Four equal wheels carry a toy coupe of about 75 g, which a child pushes along a table with up to 16 N on one wheel. The axle is a split plastic peg on a flat pad: 4.6 mm across and 5.4 long, followed by barbs that spring out to 5.6 mm and end 7.8 mm from the pad. Two flats narrow the peg to 3.6 mm; they face fore and aft on the front axles, up and down on the rear ones. The wheel is pushed on by hand at assembly, must then stay on and spin freely, and nothing of the peg may stand out beyond it. The axle's centre is 11.5 mm above the road, in an arch of 27.8 mm diameter. With four to a car we need 400,000 a year.

Axle height fixes the diameter at 23 mm. Tyre and rim are one ABS moulding, so there is a single piece to push on.

The bore is 4.9 mm, 0.3 more than the peg, with a 0.3 mm chamfer that closes the barbs on the way in. The hub is 5 mm long against 5.4 of peg, which leaves 0.4 mm of end play. Beyond it a 6.4 mm recess gives the barbs room to spring out behind the hub. The wheel is 7.8 mm wide, as far as the peg reaches from its pad, so the peg ends flush with the outer face at worst, when the wheel is pushed right in. At 7.6 mm it would end flush only with the wheel midway in its play; pushed right in, the wheel would leave 0.2 mm of the peg standing out.

The chamfer leaves 4.7 mm of the hub to bear. At 16 N a front hub, on arcs 3.6 mm wide, sees 16 / (3.6 x 4.7) = 0.9 MPa. A rear hub rests on the arcs beside the flats, 2 x 0.87 mm wide, and sees 16 / (1.74 x 4.7) = 2 MPa. Both are little for a plastic bearing.

The mould parts on the tread, 1.5 mm from the inner face, and needs no slides. Ten deep windows between twin spokes reach down to a 1.5 mm back wall. The spokes widen from 1.5 mm at the hub to 3 mm at the rim, and if the groove that parts each pair were only about 1 mm deep all along, the tread would show sink marks. So from 7 mm off the axis outward the grooves go down to the back wall, to 1.5 mm from the inner face. That leaves two ribs of about 1.1 mm at the rim and 0.8 mm at their inner ends. Nearer the hub the groove stays shallow, with its floor 5.6 mm from the inner face, as ribs there would thin to 0.5 mm and might not fill. The steel blades that form the deep grooves stand 5 mm tall and thin to 0.6 mm, so they are inserts that can be replaced. The tread has a 1.9 mm wall and corners rounded to 0.7 mm.

CAD program (CadQuery, mm):

```python
"""Wheel. Tyre and rim in one, on z = 0 with its inner face."""

import math
import cadquery as cq

WALL = 1.5
DRAFT = 1
LEAD_IN = 0.3  # chamfer of pins and bores
AXLE_PEG = (4.6, 0, 0.5, 3.6, 1.6)
WHEEL_D, WHEEL_WIDTH, HUB_LENGTH = 23, 7.8, 5  # as wide as the peg is long, barbs included
WHEEL_BORE = AXLE_PEG[0] + 0.3
SPOKES, SPOKE_WIDTH, SPOKE_GROOVE = 10, (1.5, 3.0), 0.8  # width at hub and rim
TYRE_WALL, TYRE_CORNER, RIM_STEP, HUB_D, HUB_RECESS_D = 1.9, 0.7, (10.3, 0.4), 8.4, 6.4
SPOKE_FACE, GROOVE_FLOOR, GROOVE_STEP = 6.7, 5.6, 7  # from the step outward, the grooves reach the back wall


def polar(centre, radius, angle):
    return centre[0] + radius * math.cos(math.radians(angle)), centre[1] + radius * math.sin(math.radians(angle))


def turned(profile):
    """A solid of revolution about the z axis, from (radius, height) corners."""
    return cq.Workplane("XZ").polyline(profile).close().revolve(360, (0, 0, 0), (0, 1, 0))


r, rim, hub = WHEEL_D / 2, WHEEL_D / 2 - TYRE_WALL, HUB_D / 2
slope, step_slope = math.tan(math.radians(DRAFT)), math.tan(math.radians(20))

# The tyre has draft both ways from the mould's parting
wheel = turned([(0, 0), (r - WALL * slope, 0), (r, WALL), (r - (WHEEL_WIDTH - WALL) * slope, WHEEL_WIDTH), (0, WHEEL_WIDTH)])
wheel = wheel.faces("<Z or >Z").edges().fillet(TYRE_CORNER)
step_floor = WHEEL_WIDTH - RIM_STEP[1]
wheel = wheel.cut(turned([(0, step_floor), (RIM_STEP[0] - RIM_STEP[1] * step_slope, step_floor), (RIM_STEP[0], WHEEL_WIDTH), (0, WHEEL_WIDTH)]))

# The dish, and ten twin spokes between deep windows
wheel = wheel.cut(turned([(hub, r), (hub, SPOKE_FACE - 0.4), (rim, SPOKE_FACE), (rim, r)]))
inner, outer = (180 / SPOKES - math.degrees(width / 2 / at) for width, at in zip(SPOKE_WIDTH, (hub + 0.3, rim - 0.1)))
window = [polar((0, 0), at, side * angle) for at, angle, side in ((hub + 0.3, inner, -1), (rim - 0.1, outer, -1), (rim - 0.1, outer, 1), (hub + 0.3, inner, 1))]
pocket = cq.Workplane("XY", origin=(0, 0, WHEEL_WIDTH)).polyline(window).close().extrude(WALL - WHEEL_WIDTH, taper=DRAFT)
for i in range(SPOKES):
    wheel = wheel.cut(pocket.rotate((0, 0, 0), (0, 0, 1), i * 360 / SPOKES))
for start, floor in ((hub + 1.2, GROOVE_FLOOR), (GROOVE_STEP, WALL)):
    end = rim - 0.1
    groove = (
        cq.Workplane("XY", origin=(0, 0, WHEEL_WIDTH))
        .center((start + end) / 2, 0)
        .rect(end - start, SPOKE_GROOVE)
        .extrude(floor - WHEEL_WIDTH, taper=DRAFT)
    )
    for i in range(SPOKES):
        wheel = wheel.cut(groove.rotate((0, 0, 0), (0, 0, 1), (i + 0.5) * 360 / SPOKES))

# The bore, and the recess in which the peg's barbs lie
wheel = wheel.cut(turned([(0, 0), (WHEEL_BORE / 2 + LEAD_IN, 0), (WHEEL_BORE / 2, LEAD_IN), (WHEEL_BORE / 2, HUB_LENGTH), (HUB_RECESS_D / 2, HUB_LENGTH),
                          (HUB_RECESS_D / 2 + 0.1, r), (0, r)]))

result = wheel
```
